Each motor of a small indoor drone stands upright in a pod, and this part goes under it as the drone's foot. Dimensions are in mm on the motor's axis, from the ground at z 0.
- The motor's flat end is at z 5.5. Its upper end is held, so it can take a push from below.
- The pod's floor is at z 3.7, with a 2 mm hole that ends at z 2.1.
- Two leads, 0.7 thick, leave the motor's end 2.4 from the axis and must stay free.
- It goes in from above, before the motor, and must not drop out.
- The drone weighs 60 g with payload. It lands many times a lesson, and one foot may land first; falls of 1 m occur.
- Smooth classroom floors must not be scratched.
- 240,000 a year.

A foot that cushions, grips and leaves no scratches calls for rubber. I press it in silicone, in a mould parted under the head.

It is one turned shape with two diameters. The 2 mm stem fills the floor's hole and reaches the ground, 2.1 mm below the pod. Its end is rounded by 0.7 mm. The head is 3.2 mm across, so a 0.6 mm ledge all round keeps it from falling through. It is 1.8 mm thick and fills the space between floor and motor, so the motor traps it and no glue is needed.

A wider head would be harder to pull through the hole, though no softer, since the stem presses only on its middle. But the leads pass close by. At 1.6 mm radius it leaves them nearly 0.5 mm. A landing pushes the stem up and squeezes the head against the motor. How much of a 1 m fall it takes up is to be tested.

The part in FreeCAD (millimetres):

```python
"""Bumper."""

import math

import FreeCAD as App
import Part
from FreeCAD import Vector

POD_FLOOR = 3.7
MOTOR_Z = 5.5
BUMPER_D, BUMPER_STEM = 3.2, 2

stem_r = BUMPER_STEM / 2
radius = 0.7
bend = radius * math.sqrt(0.5)

foot = Part.LineSegment(Vector(0, 0, 0), Vector(stem_r - radius, 0, 0)).toShape()
fillet = Part.Arc(
    Vector(stem_r - radius, 0, 0),
    Vector(stem_r - radius + bend, 0, radius - bend),
    Vector(stem_r, 0, radius),
).toShape()
outline = Part.makePolygon([
    Vector(stem_r, 0, radius),
    Vector(stem_r, 0, POD_FLOOR),
    Vector(BUMPER_D / 2, 0, POD_FLOOR),
    Vector(BUMPER_D / 2 - 0.1, 0, MOTOR_Z),
    Vector(0, 0, MOTOR_Z),
    Vector(0, 0, 0),
])

profile = Part.Face(Part.Wire([foot, fillet] + outline.Edges))
bumper = profile.revolve(Vector(0, 0, 0), Vector(0, 0, 1), 360)

result = bumper
Part.show(result)
```
